This is the face that customers bolt their tools to, at the very end of a robot arm that cuts with water.

Tool side: ISO 9409-1-40-4-M6, so four M6 on a 40 mm circle, 50 h8 rim, 25 H7 centre bore and a 6 H7 dowel hole on the 40 mm circle. A tool's spigot may enter 3.5 mm. The tool face must lie 12 mm in front of the reducer's output face.

Reducer side: the output is 50 mm across, with six M4 threads on a 17 mm circle and two 4 mm diamond pins, 7.3 mm² in section, 18 mm either side of the centre, standing out 4 mm. The fixed case round it is 70 mm across and begins 3 mm behind the output face.

Peak torque is 39 N m; a 20 kg tool hangs with its centre 100 mm out. Spray all day. The zero position has to be visible. 150 a year.

The standard fixes the front, and the reducer's small screw circle is the problem behind. Six M4 on 17 mm would each have to pass 39 / 0.0085 / 6 = 765 N by friction, more than ordinary M4 screws hold. The two pins take the torque instead: 39 / 0.036 = 1,083 N each, or 148 MPa in shear. Their holes are reamed 5 mm deep, where the flange has its full thickness.

I turn it from 303 stainless bar, since paint would not last on a face where tools are changed. Then the holes are drilled, tapped and reamed on the mill.

The 25 mm bore stops at a 4 mm web. The M4 heads stand on it, 4 mm high, and leave 4 mm for the tool's 3.5 mm spigot. At the back a 57 mm skirt reaches 2.5 mm over the output and centres the flange. It stays 0.5 mm off the fixed case and carries the zero mark.

The model, in OpenSCAD:

```openscad
// Tool flange.

$fn = 96;

FLANGE_X = 85;
FIT = 0.04;  // play of a pilot in its seat, off the diameter
CLEAR_4 = 4.5;
SMALL_DOWEL = [6, 12];  // round dowels are m6 in H7, drawn at their nominal size
WRIST_DOWEL = [4, 8];  // the pins in the reducer's output, which stand out by half their length
ZERO_MARK = [2.5, 2.5];  // diameter and depth; a pair at each axis lines up at its zero, which sets the encoder's turn count
REDUCER_6_FLANGE = 24;
REDUCER_6_OUTPUT = 50;
REDUCER_6_OUTPUT_BOLTS = [4, 6, 17, 30];  // size, count, circle, start
DOWEL_6_SPOTS = [[-18, 0], [18, 0]];
TILT_FRONT = 49;
OUTPUT_6_X = TILT_FRONT + REDUCER_6_FLANGE;
TOOL_BOLTS = [6, 4, 40, 45];  // ISO 9409-1-40-4-M6
TOOL_RIM = 50;
TOOL_BORE = 25;
TOOL_FLANGE_THICK = FLANGE_X - OUTPUT_6_X;

outside = 57;
bore = 8;
bottom = -2.5;
web = 4;
edge = 0.3;
eps = 0.5;

// Places its children on a bolt circle.
module circle_of(bolts) {
    for (k = [0 : bolts[1] - 1])
        rotate([0, 0, bolts[3] + 360 * k / bolts[1]])
            translate([bolts[2] / 2, 0, 0])
                children();
}

// A hole down from z = 0.
module drilled(d, depth) {
    translate([0, 0, -depth])
        cylinder(d = d, h = depth + eps);
}

// The drill goes on under a blind reamed hole.
module reamed(d, depth) {
    drilled(d, depth);
    drilled(d - 0.2, depth + 1);
}

// The turned body, with every outside corner broken.
module turned() {
    rim = outside / 2;
    tool = TOOL_RIM / 2;
    seat = (REDUCER_6_OUTPUT + FIT) / 2;
    hole = bore / 2;
    recess = TOOL_BORE / 2;
    rotate_extrude()
        polygon([
            // outside, upwards
            [rim - edge, bottom],
            [rim, bottom + edge],
            [rim, web - edge],
            [rim - edge, web],
            [tool, web],
            [tool, TOOL_FLANGE_THICK - edge],
            [tool - edge, TOOL_FLANGE_THICK],
            // bore, downwards
            [recess + edge, TOOL_FLANGE_THICK],
            [recess, TOOL_FLANGE_THICK - edge],
            [recess, web],
            [hole + edge, web],
            [hole, web - edge],
            [hole, edge],
            [hole + edge, 0],
            [seat, 0],
            [seat, bottom + edge],
            [seat + edge, bottom]
        ]);
}

difference() {
    turned();

    // tool screws
    translate([0, 0, TOOL_FLANGE_THICK])
        circle_of(TOOL_BOLTS)
            drilled(TOOL_BOLTS[0], TOOL_FLANGE_THICK + eps);

    // dowel hole
    translate([0, TOOL_BOLTS[2] / 2, TOOL_FLANGE_THICK])
        reamed(SMALL_DOWEL[0], SMALL_DOWEL[1] / 2 + 1);

    // screws of reducer 6
    translate([0, 0, web])
        circle_of(REDUCER_6_OUTPUT_BOLTS)
            drilled(CLEAR_4, web + eps);

    // dowels of reducer 6
    for (spot = DOWEL_6_SPOTS)
        translate(spot)
            rotate([180, 0, 0])
                reamed(WRIST_DOWEL[0], WRIST_DOWEL[1] / 2 + 1);

    // zero mark
    translate([0, outside / 2, 1.5])
        rotate([-90, 0, 0])
            drilled(ZERO_MARK[0], ZERO_MARK[1]);
}
```
